Between a gearmotor's shaft and a PP wheel of a robotic mower sits this hub, which the wheel is moulded round. The shaft ends in a hexagon, 10 mm across flats and 25 mm long, with an M5 thread 14 mm deep in its end face. An M5 x 16 screw with a washer of 15 x 1 mm pulls the wheel onto the shaft. Taking the shaft's end face as zero, there is room from 25 mm inboard to 6 mm outboard, inside a wheel barrel that needs at least 2 mm of plastic; its outside diameter tapers from 28 mm at the shaft's end face to 27.2 mm at the inboard end. The torque reverses and peaks at 6.5 N m, and the plastic should see no more than 8 MPa. Wet grass and fertiliser reach the hub. Yearly need: 80,000.

Straight on PP, the shaft's small hexagon would press with about 17 MPa (3 x 6,500 / (6 x 23 x 2.89²)) and work loose. The hub spreads the same torque over a larger hexagon, 20 mm across flats and 27 mm long. With corners rounded to 2 mm, that gives about 6 MPa, and the rounding spares the plastic a notch.

Inside, a hexagon of 10.1 mm slides over the shaft for 23 mm. A web of 4 mm closes the end, with a hole of 5.5 mm for the screw. The screw clamps this web against the shaft's end face, so its pull stays in steel, and 11 mm of thread engage.

Every surface runs along one direction. At 80,000 a year that suits pressing from iron powder and sintering, which gives both hexagons without broaching. Zinc flake protects the hub; a plating bath would leave acid in the pores.

CAD program (build123d, mm):

```python
"""Wheel hub. Takes the torque from the shaft's hexagon, and the wheel screw's pull.
z points outboard, with 0 on the wheel's face; the shaft's end face lies at z = -13."""

import math
from build123d import *

HUB_FACE = -13
SHAFT_HEX = 10
HEX_L = 25
WHEEL_HUB_HEX, WHEEL_HUB_WEB, WHEEL_HUB_LIP = 20, 4, 2  # the steel hub that the wheel is moulded round


def inset(points, by, closed=True):
    """The outline whose sides lie `by` to the right of these."""
    out, n = [], len(points)
    for k, p in enumerate(points):
        ends = [(points[k - 1], p)] * (closed or k > 0) + [(p, points[(k + 1) % n])] * (closed or k < n - 1)
        normals = [Vector(w.Y, -w.X) for w in ((Vector(b) - Vector(a)).normalized() for a, b in ends)]
        q = Vector(p) + (normals[0] + normals[-1]) * (by / (1 + normals[0].dot(normals[-1])))
        out.append((q.X, q.Y))
    return out


def around(radius, count, start=0):
    return [(radius * math.cos(a), radius * math.sin(a)) for a in (math.radians(start + 360 * k / count) for k in range(count))]


def slope(degrees):
    return math.tan(math.radians(degrees))


def rounded(points, radius, by=0.0):
    """A clockwise outline with round corners, drawn in by `by`."""
    face = Face(Wire.make_polygon(inset(points, by)[::-1]))
    return face.fillet_2d(radius - by, face.vertices()) if radius > by else face


def pad(face, root, tip, draft=1.0):
    """A plan that has its size at the height `root`, and narrows by the draft toward `tip`."""
    way = Vector(0, 0, abs(tip - root))
    solid = Solid.extrude_taper(face, way, draft) if draft else Solid.extrude(face, way)
    return Pos(0, 0, root) * (solid if tip > root else solid.mirror(Plane.XY))


def turned(*profile):
    """A body of revolution about z, from points (radius, z)."""
    return Solid.revolve(Face(Wire.make_polygon([(r, 0, z) for r, z in profile])), 360, Axis.Z)


def peg(d, root, tip, draft=1.0):
    """A round boss or hole, d across at its tip and wider by the draft toward its root."""
    return turned((0, root), (d / 2 + abs(tip - root) * slope(draft), root), (d / 2, tip), (0, tip))


def rod(d, z0, z1):
    return peg(d, z0, z1, 0)


def put(shape, *spots, mode=Mode.ADD):
    """Adds a feature to the piece in hand at each of these places."""
    with Locations(*spots or [(0, 0)]):
        add(shape, mode=mode)


def cut(shape, *spots):
    put(shape, *spots, mode=Mode.SUBTRACT)


WHEEL_HUB_FROM, WHEEL_HUB_TO = HUB_FACE - HEX_L + WHEEL_HUB_LIP, HUB_FACE + WHEEL_HUB_WEB
WHEEL_HUB_BORE, WHEEL_HUB_HOLE = SHAFT_HEX + 0.1, 5.5


def hexagon(across_flats, z0, z1, corner=0.0):
    return pad(rounded(around(across_flats / math.sqrt(3), 6)[::-1], corner), z0, z1, 0)


def wheel_hub_body(z0=WHEEL_HUB_FROM, z1=WHEEL_HUB_TO):
    return hexagon(WHEEL_HUB_HEX, z0, z1, 2)


with BuildPart() as hub:
    put(wheel_hub_body())
    cut(hexagon(WHEEL_HUB_BORE, WHEEL_HUB_FROM, HUB_FACE))
    cut(rod(WHEEL_HUB_HOLE, HUB_FACE, WHEEL_HUB_TO))

result = hub.part
```
